Closing the lower end of a barrier motor, this cover holds the rear bearing, brush gear and encoder. Heights are from its joint with the motor tube (110 mm outside, 104 inside), angles from the first brush-holder screw. A 12 × 32 × 10 bearing reaches from 1.5 mm above to 8.5 below and floats on a wave washer 1.6 mm high. The brush holder sits 4 mm above on M3 screws at 43 mm radius, at 0 and ±115°; in front of its two brushes, at 21.7 mm radius and ±45°, it has holes for 2 mm pins. A 24 mm encoder disc, already on the shaft, ends 14.6 mm below. Its board, within a 43 mm circle centred 8 mm off the axis towards 0°, lies 1 mm under the disc on two M3 screws at 21.7 mm radius, ±45°, and its parts hang to 22 mm; brush dust must not reach it. Four M5 tie rods on a 118 mm circle, at 45° and every 90°, seat their heads 10.5 mm below. Three leads leave at 180° through a grommet for a 12 mm hole in an 8 mm wall, held by a clip on an M5 screw. The motor leans, lowest at −78°. Yearly need: 3,000.

So many posts, ears and rooms in one piece call for die casting, in A380. The register, 103.94 mm, and the bearing's seat are turned in one chucking, so the armature runs true in the tube.

The seat is 11.6 mm deep, for bearing and wave washer. Under it a 26 mm opening lets the 24 mm disc through, so the bell goes on over the finished armature.

The encoder has its own 45 mm room, set 8 mm off the axis like the board and open below, where a 47 mm seat takes a press-in cap. The sealed bearing closes its top, and silicone must close the 3.5 mm hole in its wall round the encoder's lead; together they keep the dust out. The board's screw holes run right through, so pins pushed up from below can hold the brushes back during assembly.

Four ears, 10.5 mm thick, take the tie rods, with room under each for the head. The cable's pad is 25 mm square and has four small blind holes. A 3 mm drain sits at the lowest place.

The part in CadQuery (millimetres):

```python
"""End bell. Z points up the motor's axis from the face of its front flange, so the joint with the tube is at Z = -129.5; +X is at 0 degrees."""

import math
import cadquery as cq


def slope(angle):
    return math.tan(math.radians(angle))


def polar(radius, angle):
    return radius * math.cos(math.radians(angle)), radius * math.sin(math.radians(angle))


CAST_STOCK = 0.5  # a side, on cast faces that are machined
LEAD_IN = 0.5  # the chamfer at the mouth of a seat
WALL = 3.5
B6201 = (12, 32, 10)
MOTOR_WAVE = (26.4, 31.6, 0.4, 1.6)  # the wave washer: bore, outside, sheet and fitted height
TUBE_BOTTOM = -129.5
BELL_BOTTOM = -154.5
TUBE_BORE = 104
REGISTER = 4
REGISTER_PLAY = 0.06
TIE_CIRCLE = 118
TIE_TURN = -12
TIE_HOLE = 5.5
BELL_D, EAR_R, EAR_THICK, EAR_ANGLE = 109.6, 5.7, 10.5, 55
BELL_RIB_Y, BELL_RIB_THICK, BELL_RIB_END = 10, 3.2, 58.2
ENTRY_FACE, ENTRY_SIZE, ENTRY_HOLE, ENTRY_PITCH, ENTRY_SMALL = 56.5, 25, 12, 18, 2.5
ENTRY_Z = (TUBE_BOTTOM + BELL_BOTTOM) / 2
ENTRY_WALL, ENTRY_SMALL_DEPTH = 8, 4
BELL_FLOOR, BELL_INSIDE, BELL_RELIEF, BELL_BOSS_TOP, BELL_WEB = -151.5, 99, 26, -128, 2.5
REAR_BEARING_Z = BELL_BOSS_TOP - B6201[2]  # it stays on the shaft, and its outer ring floats on the wave washer
BELL_SEAT = REAR_BEARING_Z - MOTOR_WAVE[3]
DRAIN_D, DRAIN_AT = 3, polar(42, -90 - TIE_TURN)  # at the lowest place of the leaning bell
BRUSH_ANGLES = (-45, 45)
HOLDER_Z = TUBE_BOTTOM + REGISTER
HOLDER_SCREW_R = 43
HOLDER_SCREWS = (0, 115, -115)
HOLD_BACK_R = 21.7
CLIP_D = 6
CLIP_THICK = 0.8
CLIP_LINER = 1.5
CLIP_OFFSET = 11.5
CLIP_X = -38
CLIP_LOOP, CLIP_LEGS = CLIP_D / 2 + CLIP_LINER + CLIP_THICK, 2 * CLIP_THICK + 0.2
CLIP_POST, CLIP_THREAD_DEPTH, CLIP_DRILL_DEPTH = (CLIP_X, -CLIP_OFFSET, ENTRY_Z + CLIP_LOOP - CLIP_LEGS), 8.6, 10.2  # M5
ROOM_X, ROOM_D, ROOM_WALL, ROOM_CEILING = 8, 45, 4, BELL_SEAT - BELL_WEB
END_CAP_D = 47
END_CAP_WIDTH = 4
ROOM_HOLE_D = 3.5
ROOM_HOLE_Z = ENTRY_Z - 4.1
DISC_Z = -144.1
BOARD_Z = DISC_Z - 1
BOARD_POST_TOP = -137
BOARD_SCREWS = [polar(HOLD_BACK_R, angle) for angle in BRUSH_ANGLES]


def level(z):
    return cq.Workplane("XY", origin=(0, 0, z))


def turned(points):
    """A round piece about Z, from its half section (radius, z)."""
    return cq.Workplane("XZ").polyline(points).close().revolve(360, (0, 0, 0), (0, 1, 0))


def cone(bottom_r, top_r, height, x, y, z):
    """An upright cone standing on (x, y, z)."""
    return cq.Workplane(obj=cq.Solid.makeCone(bottom_r, top_r, height, cq.Vector(x, y, z)))


def drilled_hole(d, depth):
    """A hole from z = 0 down, with the drill's point below its depth."""
    return turned([(0, 0), (d / 2, 0), (d / 2, -depth), (0, -depth - d / 2 * slope(20))])


def blind_hole(size, core, finished, drilled):
    """A hole from z = 0 down: tapped or reamed to its size, and drilled a little further."""
    return turned([
        (0, 0), (size / 2, 0), (size / 2, -finished), (core / 2, -finished),
        (core / 2, -drilled), (0, -drilled - core / 2 * slope(20)),
    ])


REGISTER_R = (TUBE_BORE - REGISTER_PLAY) / 2
SMALL_THREAD_DEPTH, SMALL_DRILL_DEPTH = 7.3, 9  # M3
HOLDER_POSTS = [polar(HOLDER_SCREW_R, angle) for angle in HOLDER_SCREWS]
END_CAP_SEAT = BELL_BOTTOM + END_CAP_WIDTH

rod, top, rim = TIE_CIRCLE / 2, TUBE_BOTTOM, TUBE_BOTTOM + REGISTER
apex, under = rod + EAR_R / math.sin(math.radians(EAR_ANGLE)), TUBE_BOTTOM - EAR_THICK

bell = turned([
    (0, BELL_BOTTOM), (BELL_D / 2 - 0.45, BELL_BOTTOM), (BELL_D / 2, top), (REGISTER_R, top),
    (REGISTER_R, rim - 0.5), (REGISTER_R - 0.5, rim), (0, rim),
])

# the ears for the tie rods, each on two ribs
ear_base = apex - 30 / slope(EAR_ANGLE)
ear_outline = (
    cq.Sketch()
    .polygon([(ear_base, -30), (apex, 0), (ear_base, 30), (ear_base, -30)])
    .vertices(">X")
    .fillet(EAR_R)
)
ribs = (
    level(under)
    .pushPoints([(BELL_RIB_END - 5, -BELL_RIB_Y), (BELL_RIB_END - 5, BELL_RIB_Y)])
    .slot2D(10, BELL_RIB_THICK)
    .extrude(BELL_BOTTOM - under, taper=1)
)
ear = level(top).placeSketch(ear_outline).extrude(under - top, taper=1).union(ribs)

# two pockets in each ear, and room under it for the tie rod's head
pocket_outline = (
    cq.Sketch()
    .polygon([(55.3, 4.6), (60.8, 4.6), (52.8, 16.2), (55.3, 4.6)])
    .vertices()
    .fillet(0.7)
)
pocket = level(top).placeSketch(pocket_outline).extrude(-7, taper=3)
hollows = (
    pocket.union(pocket.mirror("XZ"))
    .union(cone(BELL_RIB_Y - 1.3, BELL_RIB_Y - 1.7, under - BELL_BOTTOM, rod - 0.5, 0, BELL_BOTTOM))
    .union(cone(TIE_HOLE / 2 + 0.2, TIE_HOLE / 2 + 0.2 - (top - under) * slope(1.5), top - under, rod, 0, under))
)
for angle in (45, 135, 225, 315):
    bell = bell.union(ear.rotate((0, 0, 0), (0, 0, 1), angle))
    bell = bell.cut(hollows.rotate((0, 0, 0), (0, 0, 1), angle))

# the pad of the cable entry, on -X
pad = (
    level(top)
    .center(-ENTRY_FACE - 0.15 + ENTRY_WALL / 2, 0)
    .rect(ENTRY_WALL, ENTRY_SIZE)
    .extrude(BELL_BOTTOM - top, taper=0.7)
)
bell = bell.union(pad)

# the inside, with the bearing's boss and posts for brush holder and clip
wall, boss = BELL_INSIDE / 2, B6201[1] / 2 + WALL
inside = (
    turned([
        (0, rim), (wall, rim), (wall - 0.7, BELL_FLOOR), (boss + 0.6, BELL_FLOOR),
        (boss, BELL_BOSS_TOP), (0, BELL_BOSS_TOP),
    ])
    .faces("<Z")
    .edges(cq.selectors.RadiusNthSelector(-1))
    .fillet(1)
)
flat_x = ENTRY_WALL - ENTRY_FACE - 0.4
flat = (
    cq.Workplane("XZ")
    .polyline([
        (flat_x, rim), (flat_x - 10, rim), (flat_x - 10, BELL_FLOOR),
        (flat_x + (rim - BELL_FLOOR) * slope(1.5), BELL_FLOOR),
    ])
    .close()
    .extrude(ENTRY_SIZE, both=True)
)
inside = inside.cut(flat)
for angle in (45, 135, 225, 315):
    x, y = polar(rod - 0.5, angle)
    inside = inside.cut(cone(BELL_RIB_Y + 2, BELL_RIB_Y + 1.4, under + 3 - BELL_FLOOR, x, y, BELL_FLOOR))
holder_post = (
    level(BELL_FLOOR)
    .center(HOLDER_SCREW_R + 5, 0)
    .slot2D(10 + 8.6, 8.6)
    .extrude(HOLDER_Z - BELL_FLOOR, taper=1.5)
)
for angle in HOLDER_SCREWS:
    inside = inside.cut(holder_post.rotate((0, 0, 0), (0, 0, 1), angle))
bell = bell.cut(inside)
bell = bell.union(cone(5.4, 5, CLIP_POST[2] - BELL_FLOOR, *CLIP_POST[:2], BELL_FLOOR))

# the encoder's room, open below, with two posts for the board
bell = bell.union(
    cone(ROOM_D / 2 + ROOM_WALL, ROOM_D / 2 + ROOM_WALL - 0.4, BELL_SEAT - BELL_BOTTOM - 1, ROOM_X, 0, BELL_BOTTOM + 1)
)
room_r = ROOM_D / 2 - 0.2
room = turned([
    (0, BELL_BOTTOM),
    (END_CAP_D / 2 + LEAD_IN, BELL_BOTTOM),
    (END_CAP_D / 2, BELL_BOTTOM + LEAD_IN),
    (END_CAP_D / 2, END_CAP_SEAT),
    (room_r - CAST_STOCK * slope(2), END_CAP_SEAT),
    (room_r - (ROOM_CEILING - END_CAP_SEAT + CAST_STOCK) * slope(2), ROOM_CEILING),
    (0, ROOM_CEILING),
])
bell = bell.cut(room.translate((ROOM_X, 0, 0)))
for x, y in BOARD_SCREWS:
    bell = bell.union(cone(3.9, 3.6, BOARD_POST_TOP - ROOM_CEILING, x, y, ROOM_CEILING))
    bell = bell.union(cone(3.2, 3.4, ROOM_CEILING - BOARD_Z, x, y, BOARD_Z))

# the way of the encoder's disc through the bearing's boss, and the drain
bell = bell.cut(cone(BELL_RELIEF / 2, BELL_RELIEF / 2 + 0.5, BELL_BOSS_TOP - ROOM_CEILING, 0, 0, ROOM_CEILING))
bell = bell.cut(cone(DRAIN_D / 2, DRAIN_D / 2 + 0.2, BELL_FLOOR - BELL_BOTTOM, *DRAIN_AT, BELL_BOTTOM))

# the bearing's seat
bell = bell.cut(turned([
    (0, BELL_BOSS_TOP), (B6201[1] / 2 + LEAD_IN, BELL_BOSS_TOP), (B6201[1] / 2, BELL_BOSS_TOP - LEAD_IN),
    (B6201[1] / 2, BELL_SEAT), (0, BELL_SEAT),
]))

for x, y in HOLDER_POSTS:
    bell = bell.cut(blind_hole(3, 2.5, SMALL_THREAD_DEPTH, SMALL_DRILL_DEPTH).translate((x, y, HOLDER_Z)))

# M3, through
bell = bell.cut(level(BOARD_Z).pushPoints(BOARD_SCREWS).circle(3 / 2).extrude(BOARD_POST_TOP - BOARD_Z))

# for the encoder's lead, drilled through the grommet's hole
bell = bell.cut(
    cq.Workplane("YZ", origin=(ROOM_X - ROOM_D / 2, 0, ROOM_HOLE_Z))
    .circle(ROOM_HOLE_D / 2)
    .extrude(2 * ROOM_WALL, both=True)
)

bell = bell.cut(blind_hole(5, 4.2, CLIP_THREAD_DEPTH, CLIP_DRILL_DEPTH).translate(CLIP_POST))

# the cable entry and its four small holes
bell = bell.cut(
    cq.Workplane("YZ", origin=(-ENTRY_FACE - 1, 0, ENTRY_Z)).circle(ENTRY_HOLE / 2).extrude(ENTRY_WALL + 3)
)
entry_small = drilled_hole(ENTRY_SMALL, ENTRY_SMALL_DEPTH + 1).rotate((0, 0, 0), (0, 1, 0), -90)
for y in (-ENTRY_PITCH / 2, ENTRY_PITCH / 2):
    for z in (ENTRY_Z - ENTRY_PITCH / 2, ENTRY_Z + ENTRY_PITCH / 2):
        bell = bell.cut(entry_small.translate((-ENTRY_FACE - 1, y, z)))

result = bell
```
